The electrics of a bench furnace slide out of the cabinet's back as a drawer. Its front is this part, which closes the opening and carries fan and mains socket. Datum is a point on the cabinet's centre line, 50 mm above its lower edge, x to the right seen from behind, in mm.

- The opening is 270 wide and runs from the cabinet's lower edge to 43 above the datum. M4 nuts wait at x = ±145, y = ±32.
- Keep below y = 62, where a cable gland begins.
- An 80 mm fan sits inside at x = 75, y = 0, with M4 holes 71.5 apart. It draws air in through a 76 bore round a 45 hub. Fingers must not reach its blades.
- The mains inlet, at x = -100, y = 0, has a body of about 27 × 32 and M3 screws 40 apart, side by side.
- The drawer's plate is screwed on at x = -45 and 15, y = -28.5.
- It needs its own earth connection.
- 300 a year, in a dry laboratory.

A flat plate does everything here, so there are no bends. It is laser cut from 1.5 mm DC01 and powder coated.

At 306 × 100 mm it overlaps the opening by 18 mm on each side and 7 mm on top, and ends level with the cabinet's lower edge.

I cut the finger guard into the plate itself and save a bought grille. Nine slots, 5 mm wide with 3 mm bars between them, follow the round bore. A finger can't pass 5 mm. The slots open about 2,580 mm², but only about 1,600 mm² of that lies in front of the fan's annulus of π/4 × (76² − 45²) = 2,946 mm². The rest faces the hub, so the air flow is to be tested.

The inlet's cut-out is 27.5 × 32 mm with two 3.4 mm holes beside it. Fan, drawer plate and cabinet screws have 4.5 mm holes, which leave some play for lining up the drawer. A 4 mm hole below the inlet takes a pressed stud for the cover's own earth wire.

CAD program (OpenSCAD, mm):

```openscad
// Rear cover.

$fn = 96;

SIDES = [-1, 1];
CLEAR_M3 = 3.4;
CLEAR_M4 = 4.5;
STUD_HOLE_M4 = 4;  // for clinch studs
SHEET = 1.5;
FOOT_H = 15;
HATCH_Z = 65;
HATCH_SCREW_X = 145;
HATCH_SCREW_Y = 32;
REAR_COVER_W = 306;
REAR_COVER_H = 100;
CORNER_R = 4;
// the fan's finger guard
GUARD_SLOTS = 9;
GUARD_SLOT_W = 5;
GUARD_PITCH = 8;
GUARD_IN = 2;
SKID_H = 8;
PLATE_Z = FOOT_H + SHEET + SKID_H;
PLATE_TAB_X = 15;
PLATE_TAB_PITCH = 60;
PLATE_TAB_Z = 12;
FAN_PITCH = 71.5;
FAN_BORE = 76;
INLET_CUT = [27.5, 32];
INLET_CUT_R = 2;
INLET_PITCH = 40;
FAN = [75, 0];
MAINS_INLET = [-100, 0];
COVER_EARTH = [-80, -30];

HATCH_HOLES = [for (sx = SIDES, sy = SIDES) [sx * HATCH_SCREW_X, sy * HATCH_SCREW_Y]];
FAN_HOLES = [for (sx = SIDES, sy = SIDES) FAN + [sx, sy] * FAN_PITCH / 2];
INLET_HOLES = [for (s = SIDES) MAINS_INLET + [s * INLET_PITCH / 2, 0]];
// seen from behind, PLATE_TAB_X is measured to the left, so its sign turns;
// PLATE_Z and HATCH_Z, the datum's height, are measured from under the feet
PLATE_TAB_HOLES = [for (s = SIDES)
    [-(PLATE_TAB_X + s * PLATE_TAB_PITCH / 2), PLATE_Z + PLATE_TAB_Z - HATCH_Z]];


module rounded_rectangle(size, r) {
    offset(r = r)
        square(size - 2 * [r, r], center = true);
}

module slot(length, width) {
    hull()
        for (s = SIDES)
            translate([s * (length - width) / 2, 0])
                circle(d = width);
}

module holes(places, d) {
    for (place = places)
        translate(place)
            circle(d = d);
}

module finger_guard() {
    for (k = [0 : GUARD_SLOTS - 1]) {
        y = GUARD_PITCH * (k - floor(GUARD_SLOTS / 2));
        translate([0, y])
            slot(round(sqrt(pow(FAN_BORE, 2) - 4 * pow(y, 2))) - 2 * GUARD_IN, GUARD_SLOT_W);
    }
}


linear_extrude(height = SHEET)
    difference() {
        rounded_rectangle([REAR_COVER_W, REAR_COVER_H], CORNER_R);
        translate(FAN)
            finger_guard();
        translate(MAINS_INLET)
            rounded_rectangle(INLET_CUT, INLET_CUT_R);
        holes(concat(HATCH_HOLES, FAN_HOLES, PLATE_TAB_HOLES), CLEAR_M4);
        holes(INLET_HOLES, CLEAR_M3);
        holes([COVER_EARTH], STUD_HOLE_M4);
    }
```
